This is the rotating shell of a drone's direct-drive motor; it joins magnets, shaft and propeller. Heights are from the underside of the 154 mm stator iron. A magnet ring, 165.6 mm outside, 12 mm high and 200 g, sits from -1 to 11 mm. The shaft's seat, 20.06 mm in diameter, runs from 33.5 mm to a 22 mm head whose underside is at 54 mm. The fixed bearing tube, 34 mm across, ends at 32.5 mm, and the pod's roof lies at -12 mm. The propeller rests at 44 mm and has a 26 mm bore and four 5.5 mm holes at 24 x 30 mm. Under it hang the blades' two pivot nuts, 15 mm across corners, 45 mm to either side of the axis in the direction of the 24 mm pitch; their screws end at 32 mm. It turns at up to 2,000 rpm with up to 16 N m and 240 N of lift, and tilts the shaft with up to 40 N m at each turn. Windings need air, and rain must run out. Build 400 a year.

Magnets and propeller must run true to one shaft, so the bell is turned from 6061-T6, with vents and screw holes milled afterwards.

The tilting moment decides the hub. Its flange alone would grip the shaft over 9.5 mm, with an edge pressure of 6M/dL² = 133 MPa. A 10 mm boss on top makes the grip 19 mm and the pressure 33 MPa. At 25.92 mm the boss also centres the propeller. The bore is 20 mm H6, a press fit on the shaft. Four M5 threads go through the 48 mm hub.

The moment passes through the hub into the shaft, so the roof carries only torque and magnets. It is 1.5 mm thick at the rim and thickens toward the hub. Six vents between radii 27 and 68 mm leave 10 mm spokes. Two opposite vents are centred on the pivot nuts, which reach through the roof there with 10 mm to spare.

The 168 mm rim is 1.2 mm thick at the magnets. At 2,000 rpm the ring pulls it with about 113 N, or 8 MPa. A small shoulder sets the ring's height, and the open rim drains.

CAD program (FreeCAD, mm):

```python
"""Motor bell. z = 0 is its open rim, 9 mm below the underside of the stator iron; STATOR_Z, BELL_Z, BELL_TOP and BELL_HUB_Z count from a level 59 mm below that underside."""

import math

import FreeCAD as App
import Part
from FreeCAD import Vector

LEAD_IN = 0.5
STATOR_D = 154
STATOR_Z = 59
STATOR_H = 10
MAGNET = (3, 9.4)
BACK_IRON = 2
AIR_GAP = 0.8
MAGNET_RING_D = STATOR_D + 2 * (AIR_GAP + MAGNET[0] + BACK_IRON)
BELL_D, BELL_Z, BELL_TOP, BELL_ROOF, BELL_EDGE = 168, 50, 95, 1.5, 1
BELL_HUB_D, BELL_HUB_Z, BELL_CONE = 48, 103, 3
BOSS_D, BOSS_H, BOSS_PLAY = 26, 10, 0.08  # on the bell's hub: it makes the shaft's seat long enough for the rotor's tilting moment, and centres the propeller; the press fit takes half the play
VENTS, VENT_R, VENT_SPOKE, VENT_FILLET = 6, (27, 68), 10, 4.5
SHAFT_SEAT = 20
PROP_SCREWS = (24, 30)


def half_section(outside, inside):
    """The sketch of a turned piece; both lines are (place along the axis, radius), in the same direction."""
    points = [*outside, *reversed(inside)]
    corners = [Vector(r, 0, s) for s, r in points]
    return Part.Face(Part.makePolygon(corners + corners[:1]))


def bell_profile():
    """From its rim."""
    top, hub, c = BELL_TOP - BELL_Z, BELL_HUB_Z - BELL_Z, LEAD_IN
    r, seat, stop = BELL_D / 2, (MAGNET_RING_D + 0.06) / 2, STATOR_Z + STATOR_H + 1 - BELL_Z
    boss, end = (BOSS_D - BOSS_PLAY) / 2, hub + BOSS_H
    outside = [(0, r - 0.3), (0.3, r), (top - BELL_EDGE, r), (top, r - BELL_EDGE), (top, VENT_R[1]), (top + BELL_CONE, BELL_HUB_D / 2), (hub - c, BELL_HUB_D / 2), (hub, BELL_HUB_D / 2 - c),
               (hub, boss), (end - c, boss), (end, boss - c)]
    inside = [(0, seat + 0.3), (0.3, seat), (stop, seat), (stop, seat - 0.4), (top - BELL_ROOF, seat - 0.4), (top - BELL_ROOF, SHAFT_SEAT / 2), (end - c, SHAFT_SEAT / 2), (end, SHAFT_SEAT / 2 + c)]
    return outside, inside


def polar(r, angle):
    return Vector(r * math.cos(angle), r * math.sin(angle), 0)


def vent_corner(r, centre_r):
    """Three points of a rounded corner: on the circle of radius r, halfway, and on the spoke's side."""
    spoke = math.pi / VENTS
    offset = VENT_SPOKE / 2 + VENT_FILLET
    angle = spoke - math.asin(offset / centre_r)
    centre = polar(centre_r, angle)
    on_circle = polar(r, angle)
    on_spoke = centre + polar(VENT_FILLET, spoke + math.pi / 2)
    middle = centre + (on_circle + on_spoke - centre * 2).normalize() * VENT_FILLET
    return on_circle, middle, on_spoke


def bell_vents():
    a, b, c = vent_corner(VENT_R[0], VENT_R[0] + VENT_FILLET)
    f, e, d = vent_corner(VENT_R[1], VENT_R[1] - VENT_FILLET)
    a2, b2, c2, d2, e2, f2 = [Vector(p.x, -p.y, 0) for p in (a, b, c, d, e, f)]
    curves = [
        Part.Arc(a2, Vector(VENT_R[0], 0, 0), a),
        Part.Arc(a, b, c),
        Part.LineSegment(c, d),
        Part.Arc(d, e, f),
        Part.Arc(f, Vector(VENT_R[1], 0, 0), f2),
        Part.Arc(f2, e2, d2),
        Part.LineSegment(d2, c2),
        Part.Arc(c2, b2, a2),
    ]
    vent = Part.Face(Part.Wire([curve.toShape() for curve in curves])).extrude(Vector(0, 0, BELL_HUB_Z))
    return [vent.rotated(Vector(0, 0, 0), Vector(0, 0, 1), i * 360 / VENTS) for i in range(VENTS)]


bell = half_section(*bell_profile()).revolve(Vector(0, 0, 0), Vector(0, 0, 1), 360)
bell = bell.cut(bell_vents())
screws = [Part.makeCylinder(2.5, BELL_HUB_Z, Vector(x * PROP_SCREWS[0] / 2, y * PROP_SCREWS[1] / 2, 0))
          for x in (-1, 1) for y in (-1, 1)]
bell = bell.cut(screws)

result = bell
Part.show(result)
```
